The side shell of our cart hangs on the frame by headed studs. At the front corner the shell curves away, and a block has to bridge from stud to shell.

Origin: the centre of the stud's collar seat. x points forward, y outward, and the seat faces inward, square to y. The collar is Ø16, and the stud has 12 mm of M5 thread. Seen from above, the shell's inside passes through (-19, 78.5), (-1, 73) and (17, 59), and it is upright over the block's height. The shell is 3 mm ABS, and the block is bonded to it with a 0.1 mm bond line.

A person pulling at the shell may load one stud with 50 N outward. There are two blocks on each side of the cart, at different heights, and the left ones mirror the right. I'd like one part for all four: 1200 a year.

The curve lies in plan only, so a flat plate cut to shape fits it. I rout the block from 12 mm ABS plate, the shell's own material, which bonds well to it. A change of shape costs only a new cutter path.

The outer edge is an arc through the three given points, less the bond line. It is about 38 mm long between its rounded corners, so the bond has 38 x 12 = 456 mm², and 50 N makes only 0.11 MPa. From there the sides run straight for 10 mm and then taper to a seat 22 mm wide, which takes the Ø16 collar across its width. In thickness the collar overhangs the plate by 2 mm on each side. All corners have 2 mm radii.

The M5 thread goes 16 mm into the seat's edge, at mid thickness, and leaves 3.5 mm of plate on each side. Because it is in the middle, the block can be turned over for the other side of the cart.

The part in FreeCAD (millimetres):

```python
"""Front corner block. z = 0 lies on the plate's lower face, so the centre of the stud's seat is at (0, 0, 6)."""

import math
import FreeCAD as App
import Part
from FreeCAD import Vector

INCH = 25.4
WALL = 3  # formed ABS covers
FRONT_X = 402
FLANK_Y = 206
CORNER_X, CORNER_Y = 70, 85  # half axes of the covers' elliptical front corner

BOND = 0.1


def reach_skin(x, depth):
    """The point that lies so deep under the skin of the front corner, square to the skin at x."""
    p = (x - FRONT_X) / CORNER_X + 1
    q = math.sqrt(1 - p * p)
    normal = Vector(p / CORNER_X, q / CORNER_Y, 0).normalize()
    return Vector(x, FLANK_Y + CORNER_Y * (q - 1), 0) - normal * depth


POST_Y = 106
POST = 1.25 * INCH
POST_X = 359
HOOK_COLLAR = (16, 2)
BLOCK_D = INCH * 7 / 8
STUD_BLOCK_FROM = POST_Y + POST / 2 + HOOK_COLLAR[1]
BACKER = 12  # ABS plate, from which the deck's backer and the shaped blocks are routed
start, end = 340, 378


def shaped_block_outline():
    """In plan, with the stud's seat at the origin."""
    half = BLOCK_D / 2
    seat = Vector(POST_X, STUD_BLOCK_FROM, 0)
    rear, middle, front = [reach_skin(x, WALL + BOND) - seat for x in (start, (start + end) / 2, end)]
    sides = Part.makePolygon([
        rear,
        Vector(rear.x, rear.y - 10, 0),
        Vector(-half, 0, 0),
        Vector(half, 0, 0),
        Vector(front.x, front.y - 10, 0),
        front,
    ])
    bed = Part.Arc(front, middle, rear).toShape()
    return Part.Face(Part.Wire(sides.Edges + [bed]))


block = shaped_block_outline().extrude(Vector(0, 0, BACKER))
corners = [e for e in block.Edges if e.BoundBox.ZLength > BACKER / 2]
block = block.makeFillet(2, corners)

# M5 thread, 16 deep, in a blind hole that ends in the drill's point
d, tap, pitch, point = 5, 16, 0.8, 0.36
depth = tap + 3 * pitch
core = d / 2 - pitch / 2
way = Vector(0, 1, 0)
thread = Part.makeCylinder(d / 2, tap, Vector(0, 0, BACKER / 2), way)
drill = Part.makeCylinder(core, depth - tap, Vector(0, tap, BACKER / 2), way)
tip = Part.makeCone(core, 0, point * core, Vector(0, depth, BACKER / 2), way)

result = block.cut(thread.fuse(drill).fuse(tip))
Part.show(result)
```
